Shoes, table legs and trailing cloths must not meet the robot's drive wheels below its base. Please design the cover, 400 a year.

Datum: underside of the base plate, 120 mm above the floor, over the middle of the tyre. The tyre is 165 in diameter and 45 wide, its axle 37.5 below the datum, and it moves 12 up and 14 down. The plate offers four M4 threads, at 25 inboard and 15 outboard, each 112 ahead of and behind the axle.

Inboard, another cover begins at 38, and the axle comes through on that side, so leave it open. Outboard, stay inside the shell's face at 40. Castor wheels sweep to within 149 of the axle. Keep at least 40 above the floor.

Expect kicks of 100 N on the outer face. It gets wet, and it comes off for tyre cleaning.

Kicks come from outside, so the guard is a U in plan: an outer face 200 mm long with an end wall at front and rear, open inboard for the axle and below for the tyre. It is one piece of 2.28 mm steel sheet, laser-cut, bent and powder coated.

A 100 N kick on the 79 mm high face, taken as a beam between the end walls, gives 100 x 195 / 4 / 68 = 72 MPa and about 1 mm of bend. The tyre is 12.2 mm away. The end walls clear it by 15 mm.

The lower edge is 41 mm above the floor, as low as the 40 mm to be kept free allows with 1 mm for bending and coating. This does not fully meet the brief: a shoe's toe or a trailing cloth lower than that still reaches the tyre. No guard can cure this within the brief, because the tyre stands on the floor and its lowest 40 mm must stay uncovered. The lead engineer has to choose before the guard is made: keep the 40 mm free and accept that risk, or ask the buyer's leave to hang into them. In the second case all three walls come down to 20 mm above the floor, too low for a shoe's toe to pass, with a soft brush, 19 mm long, along their lower edge against cloths. The end walls carry 21 mm flanges turned outwards, so all four screws are reached from below without touching the wheel. The flanges stop short of the outer corners, with a 3 mm relief, so that they can be bent first and the two end walls afterwards.

CAD program (FreeCAD, mm):

```python
"""Wheel guard. Origin: top of the outer face's middle, 37 outboard of the brief's datum; x points outboard, z up."""

import math

import FreeCAD as App
import Part
from FreeCAD import Vector

MEDIUM = 2.28
CLEAR = {3: 3.4, 4: 4.5, 5: 5.5, 6: 6.6}
SKIRT_Z = 120
BOX_L, BOX_FLANGE, BOX_SCREW_Y = 200, 21, 112  # length over the end walls, width of the flanges, distance of the screws from the axle
GUARD_X0, GUARD_X1, GUARD_Z, GUARD_SCREW_X = 122.5, 197, 41, (135, 175)  # x from the robot's middle, with the tyre's middle at 160; z from the floor
SIDES = (1, -1)  # front, rear


def strip(normal, face, thickness):
    """Bent sheet seen from its edge: one face runs through the points and the metal lies to their left; inside radii equal the thickness."""
    ways = [(b - a).normalize() for a, b in zip(face, face[1:])]
    lefts = [normal.cross(w) for w in ways]
    back = [p + (a + b) * (thickness / (1 + a.dot(b))) for p, a, b in zip(face, lefts[:1] + lefts, lefts + lefts[-1:])]
    runs = []
    for line in (face, back):
        edges = []
        start = line[0]
        for p, a, b in zip(line[1:-1], ways, ways[1:]):
            inside = back if a.cross(b).dot(normal) > 0 else face
            radius = thickness if line is inside else 2 * thickness
            angle = a.getAngle(b) / 2
            first = p - a * (radius * math.tan(angle))
            last = p + b * (radius * math.tan(angle))
            middle = p + (b - a).normalize() * (radius / math.cos(angle) - radius)
            edges.append(Part.LineSegment(start, first).toShape())
            edges.append(Part.Arc(first, middle, last).toShape())
            start = last
        edges.append(Part.LineSegment(start, line[-1]).toShape())
        runs.append(edges)
    near_end = Part.LineSegment(back[0], face[0]).toShape()
    far_end = Part.LineSegment(face[-1], back[-1]).toShape()
    return Part.Face(Part.Wire(runs[0] + [far_end] + runs[1][::-1] + [near_end]))


depth, height, half = GUARD_X1 - GUARD_X0, SKIRT_Z - GUARD_Z, BOX_L / 2
flange_w, relief = depth - 13, 3

points = [Vector(-depth, -half, 0), Vector(0, -half, 0), Vector(0, half, 0), Vector(-depth, half, 0)]
guard = strip(Vector(0, 0, 1), points, MEDIUM).extrude(Vector(0, 0, -height))
guard = guard.cut(Part.makeBox(flange_w, 2 * BOX_L, 2 * MEDIUM, Vector(-depth, -BOX_L, -2 * MEDIUM)))
guard = guard.cut(Part.makeBox(relief, 2 * BOX_L, 3 * MEDIUM, Vector(flange_w - depth, -BOX_L, -3 * MEDIUM)))

points = [Vector(-depth, half, -10), Vector(-depth, half, -MEDIUM), Vector(-depth, half + BOX_FLANGE, -MEDIUM)]
flange = strip(Vector(1, 0, 0), points, MEDIUM).extrude(Vector(flange_w, 0, 0))
guard = guard.multiFuse([flange, flange.mirror(Vector(0, 0, 0), Vector(0, 1, 0))]).removeSplitter()

for x in GUARD_SCREW_X:
    for end in SIDES:
        guard = guard.cut(Part.makeCylinder(CLEAR[4] / 2, 3 * MEDIUM, Vector(x - GUARD_X1, end * BOX_SCREW_Y, -2 * MEDIUM)))

result = guard
Part.show(result)
```
